- Job: carry the motor and the inner axle bearing of a small robot's wheel drive, close its gear case, and join the drive to its suspension arm.
- Datum: axle centre on the motor's seating plane; x toward the motor, y up, z toward the wheel.
- Motor at x = 55, behind z = 0: pilot 25 mm, four M4 threads on a 32 mm circle at 45°. The pinion's 20 mm hub starts at z = 6.
- Bearing 28 x 8 mm at z = 2 to 10. The axle's 16 mm head turns just below it. The axle's outer bearing sits in the gear case at z = 27 to 35.
- Gear case seats at z = 10, spanning x -48 to 81 and y ±48. Its 4.5 mm holes: (-39, ±39), (50, ±27). Its 4.02 mm dowel holes: (32, -38), (-28, 42).
- Arm lies at z = 0, with 6.6 mm holes at (±13, ±16).
- Load: 250 N upward at z = 62.
- Indoors, greased; 80 a year.

Gear centres and bearing alignment both depend on this part, so I mill it from 6061-T6 and cut all bores in one set-up. Turned over, it is faced to its 10 mm thickness.

The wheel load levers on the inner bearing with about 250 × 31 / 25 = 310 N. That bearing is pressed into a 27.98 mm seat, 8 mm deep, against a 2 mm lip. The lip's 23 mm bore clears the axle's head.

The motor's pilot enters a 25.1 mm bore. Around it, a 41 mm recess 4.5 mm deep sinks the motor's screw heads and leaves the pinion's hub 0.5 mm above its floor. Under the heads 5.5 mm of metal remains.

The arm's four M6 threads go right through. They stand 32 mm apart in height, so the wheel's 250 × 62 = 15.5 N m pulls each upper or lower pair with about 480 N. Two dowels in 3.98 mm holes place the case, and its four screws have M4 threads here.

The part in build123d (millimetres):

```python
"""Gear cover."""

import math
from build123d import *

MODULE = 1.25
PINION_TEETH = 24
GEAR_TEETH = 64
CENTRES = MODULE * (PINION_TEETH + GEAR_TEETH) / 2
MOTOR_BOSS = 25
MOTOR_PCD = 32
RECESS_D = 41
RECESS_DEEP = 4.5
COVER_T = 10
CASE_R = 10
CASE_OUTLINE = [(-48, -48), (30, -48), (81, -20), (81, 20), (30, 48), (-48, 48)]
CASE_SCREWS, CASE_DOWELS = [(-39, -39), (-39, 39), (50, -27), (50, 27)], [(32, -38), (-28, 42)]
ARM_SCREWS = [(x, y) for x in (-13, 13) for y in (-16, 16)]
BEARING_D = 28
BEARING_W = 8
LIP_D = 23
TIGHT_SEAT = BEARING_D - 0.02
DOWEL_TIGHT = 3.98
INNER_BEARING = COVER_T - BEARING_W
CLEAR = {3: 3.4, 4: 4.5, 5: 5.5, 6: 6.6, 8: 9}


def sin(degrees):
    return math.sin(math.radians(degrees))


def cos(degrees):
    return math.cos(math.radians(degrees))


def polar(radius, degrees):
    return radius * cos(degrees), radius * sin(degrees)


def pierce(plane, points, diameter, depth):
    """Holes from a plane along its z."""
    with BuildSketch(plane) as holes:
        with Locations(*points):
            Circle(diameter / 2)
    extrude(holes.sketch, amount=depth, dir=plane.z_dir, mode=Mode.SUBTRACT)


def moved(points, origin):
    return [(x + origin[0], y + origin[1]) for x, y in points]


MOTOR_HOLES = moved([polar(MOTOR_PCD / 2, a) for a in (45, 135, 225, 315)], (CENTRES, 0))


def case_outline():
    with BuildSketch(mode=Mode.PRIVATE) as outline:
        Polygon(*CASE_OUTLINE, align=None)
        fillet(outline.vertices(), CASE_R)
    return outline.sketch


def rim(part, z, diameter):
    """The mouth of a bore, for its lead-in."""
    return part.edges().filter_by(GeomType.CIRCLE).filter_by(lambda e: abs(e.radius - diameter / 2) < 0.01 and abs(e.arc_center.Z - z) < 0.01)


with BuildPart() as cover:
    extrude(case_outline(), amount=COVER_T)
    pierce(Plane.XY, [(0, 0)], LIP_D, COVER_T)
    pierce(Plane.XY.offset(INNER_BEARING), [(0, 0)], TIGHT_SEAT, BEARING_W)
    chamfer(rim(cover, COVER_T, TIGHT_SEAT), 0.5)
    pierce(Plane.XY, [(CENTRES, 0)], MOTOR_BOSS + 0.1, COVER_T)
    chamfer(rim(cover, 0, MOTOR_BOSS + 0.1), 0.4)
    pierce(Plane.XY, MOTOR_HOLES, CLEAR[4], COVER_T)
    pierce(Plane.XY.offset(COVER_T - RECESS_DEEP), [(CENTRES, 0)], RECESS_D, RECESS_DEEP)  # for the motor's screw heads
    pierce(Plane.XY, CASE_SCREWS, 4, COVER_T)  # M4
    pierce(Plane.XY, CASE_DOWELS, DOWEL_TIGHT, COVER_T)
    pierce(Plane.XY, ARM_SCREWS, 6, COVER_T)  # M6

result = cover.part
```
